Each swinging arm of a lathe steady rest turns on one of these, and a bolt of the lathe's bracket must pass through the same spot. Heights are from the arm's middle plane.

- Frame: bore 109.94 mm, from +115 to +160.
- Cover: bore 110.02 mm, from −115 to a shoulder at −144 with a 55 mm hole. The bolt must clamp this shoulder to the bracket.
- M48 bolt, about 260 kN of preload, its head at +160.
- Arm: two needle bearings of 110 mm bore, centred at ±45 and 40 mm wide, running directly on this part; lip seals at ±85; an O-ring at 0 parts two oil rooms.
- Oil enters from the frame at +129 and +148, and must leave at +70 and −70 respectively.
- An M20 set screw bears at +129.
- Load: 260 kN across the axis, 30° of swing.
- The arm is lowered on from the cover's end. The part must come out for service.
- 20 a year.

Needles and seal lips run on the surface, so I turn the axle from hollow 16MnCr5 bar, case-harden it there, and grind it to 109.98 mm. That is 0.04 mm tight in the frame and 0.04 mm free in the cover.

The 55 mm bore clears the bolt. The axle is 304 mm long and stands on the cover's shoulder, so the bolt's force runs straight down it and clamps the cover. With half the load at each bearing and support at the middle of each seat, bending is about 95 MPa.

Two grooves, 1.5 mm deep, collect the oil at any angle. The lower one is 22 mm wide because it also takes the set screw. Each groove feeds its own lengthwise drilling in the wall, plugged at the end, with a cross hole at +70 or −70.

The cover's end has a lead-in 8 mm long and 2.5 mm deep, over which the seals slide on. Two M8 threads in the other end take a puller.

The part in OpenSCAD (millimetres):

```openscad
// Pivot axle.

$fn = 180;

FACE = 320 / 2;
MOUNT_D = 55;
PIVOT_FOOT = -144;  // the axles stand on a shoulder in the cover, so the front bolts clamp it to the bracket
OIL_Z = 129;
SECOND_OIL_Z = 148;
PIVOT_D = 110;
EDGE = 1;
SLIP = 0.02;
PIVOT_LEAD = [8, 2.5];  // along the axle, across it
LOCK_DEEP = 1.5;
PIVOT_LOCK_W = 22;
HUB_FEED_Z = 70;
PULLER_R = 41.5;
PITCH = [[6, 1], [8, 1.25]];
eps = 1;

// Holes go down from z = 0.
module hole(d, depth) {
    translate([0, 0, -depth]) cylinder(d = d, h = depth + eps);
}

module tapped(size, length, depth = undef) {
    pitch = lookup(size, PITCH);
    core = round(10 * (size - pitch)) / 10;
    hole(core, is_undef(depth) ? length + 4 * pitch : depth);
    hole(size, length);
}

module countersunk(d, depth, countersink) {
    hole(d, depth);
    translate([0, 0, -countersink / 2])
        cylinder(r1 = 0, r2 = countersink / 2, h = countersink / 2);
}

module groove(z, width, floor_d) {
    translate([0, 0, z - width / 2])
        difference() {
            cylinder(d = PIVOT_D + 2 * eps, h = width);
            translate([0, 0, -eps]) cylinder(d = floor_d, h = width + 2 * eps);
        }
}

module shaft(d, bore, low, high, lead) {
    r = d / 2;
    b = bore / 2;
    rotate_extrude()
        polygon([
            [b + EDGE, low],
            [r - lead[1], low],
            [r, low + lead[0]],
            [r, high - EDGE],
            [r - EDGE, high],
            [b + EDGE, high],
            [b, high - EDGE],
            [b, low + EDGE]
        ]);
}

module pivot_pullers() {
    for (s = [1, -1])
        translate([0, s * PULLER_R, FACE]) tapped(8, 16);
}

module pivot_ways() {
    translate([PULLER_R, 0, FACE])
        tapped(6, 12, FACE - HUB_FEED_Z + 3);
    // to the hub's far half
    translate([-PULLER_R, 0, PIVOT_FOOT])
        rotate([180, 0, 0])
            tapped(6, 12, SECOND_OIL_Z - PIVOT_FOOT + 3);
}

module pivot_feeds() {
    for (s = [1, -1], z = [s > 0 ? OIL_Z : SECOND_OIL_Z, s * HUB_FEED_Z])
        translate([s * PIVOT_D / 2, 0, z])
            rotate([0, s * 90, 0])
                countersunk(4, PIVOT_D / 2 - PULLER_R, 5.5);
}

difference() {
    shaft(PIVOT_D - SLIP, MOUNT_D, PIVOT_FOOT, FACE, PIVOT_LEAD);
    groove(OIL_Z, PIVOT_LOCK_W, PIVOT_D - 2 * LOCK_DEEP);
    groove(SECOND_OIL_Z, 6, PIVOT_D - 2 * LOCK_DEEP);
    pivot_pullers();
    pivot_ways();
    pivot_feeds();
}
```
